Five times a year we need the fixed half of a show robot's right hand, against which a hinged finger pinches a card or flag of up to 50 g. With the elbow axis as zero, x toward the robot's left, y back and z up, the forearm ends at z = -106. Its tongue stands behind the palm with its front face at y = 4, down to z = -118.5, and passes a 2.2 mm screw at x = 7, z = -114; a cheek of the forearm limits that stretch at x = 15.25. The finger lies in front, from y = -6 to 0.5, and swings 30° about a 2.2 mm screw along x, at y = -3, z = -111. Its fork is open from x = 2.75 to 11.25, with a friction face at x = 3. Friction there gives a pinch of about 1 N. If the hand jams, the elbow's 1.2 N m presses 7.6 N on a tip at z = -157.

The palm is a paddle with a hinge lug, printed flat on its back in PETG without supports. The layers then lie in the plane of the paddle, which is the right way for bending.

The plate is 3.5 mm thick, from the finger's rear at y = 0.5 to the tongue at y = 4. It bends most at the tongue's end, where it is 17.8 mm wide. With 7.6 N at 38.5 mm: 293 / (17.8 × 3.5² / 6) = 8 MPa, which PETG bears easily.

The lug is 8 mm wide and stands forward to y = -6, between the finger's tines. The hinge screw cuts its thread through the whole lug, so 8 mm of thread holds the pressure at the friction face. The mounting screw enters from behind 3 mm lower, and the two pilot holes pass clear of each other. The lug's lower front edge is bevelled 0.8 mm.

The model, in FreeCAD:

```python
"""Palm right."""

import FreeCAD as App
import Part
from FreeCAD import Vector

X, Y = Vector(1, 0, 0), Vector(0, 1, 0)
SCREWS = {  # length, pilot
    "Cover screw": (9.5, 1.75),
    "Wrist screw": (16, 1.75),
}
WRIST_PIN_AT = Vector(1.5, -3, -111)
HAND = [(1.5, -106.3), (1.5, -115), (5.7, -126), (6.3, -148), (2.8, -157), (-11, -157), (-15.5, -148), (-16.2, -127), (-15, -119), (-15, -106.3)]
PALM_Y = (0.5, 4)
FINGER_Y = (-6, -1.2)
HAND_LUG = ((-11, -3), (-116.5, -106.3))
WAVE_GAP = 0.6
# screw, seats, out, grip
WRIST_PIN = ("Wrist screw", [WRIST_PIN_AT + X * WAVE_GAP], X, WRIST_PIN_AT.x + WAVE_GAP - HAND_LUG[0][1])
PALM_SCREW = ("Cover screw", [Vector(-7, 7, -114)], Y, 3)


def prism(axis, outline, span):
    """An outline drawn along an axis through span."""
    if axis == "x":
        points, way = [Vector(span[0], u, v) for u, v in outline], X
    else:
        points, way = [Vector(u, span[0], v) for u, v in outline], Y
    face = Part.Face(Part.makePolygon(points + points[:1]))
    return face.extrude(way * (span[1] - span[0]))


def pilots(*rows):
    """The holes in which rows of screws cut their threads."""
    holes = []
    for screw, seats, out, grip in rows:
        length, pilot = SCREWS[screw]
        for seat in seats:
            holes.append(Part.makeCylinder(pilot / 2, length - grip + 0.8, seat - out * grip, out * -1))
    return holes


def make_palm_left():
    """The rear paddle, with the lug on which the finger turns."""
    span, (low, high) = HAND_LUG
    palm = prism("y", HAND, PALM_Y)
    lug = prism("x", [(FINGER_Y[0], high), (FINGER_Y[0], low + 0.8), (FINGER_Y[0] + 0.8, low), (PALM_Y[0], low), (PALM_Y[0], high)], span)
    palm = palm.fuse(lug).removeSplitter()
    for hole in pilots(WRIST_PIN, PALM_SCREW):
        palm = palm.cut(hole)
    return palm.removeSplitter()


result = make_palm_left().mirror(Vector(0, 0, 0), X)
Part.show(result)
```
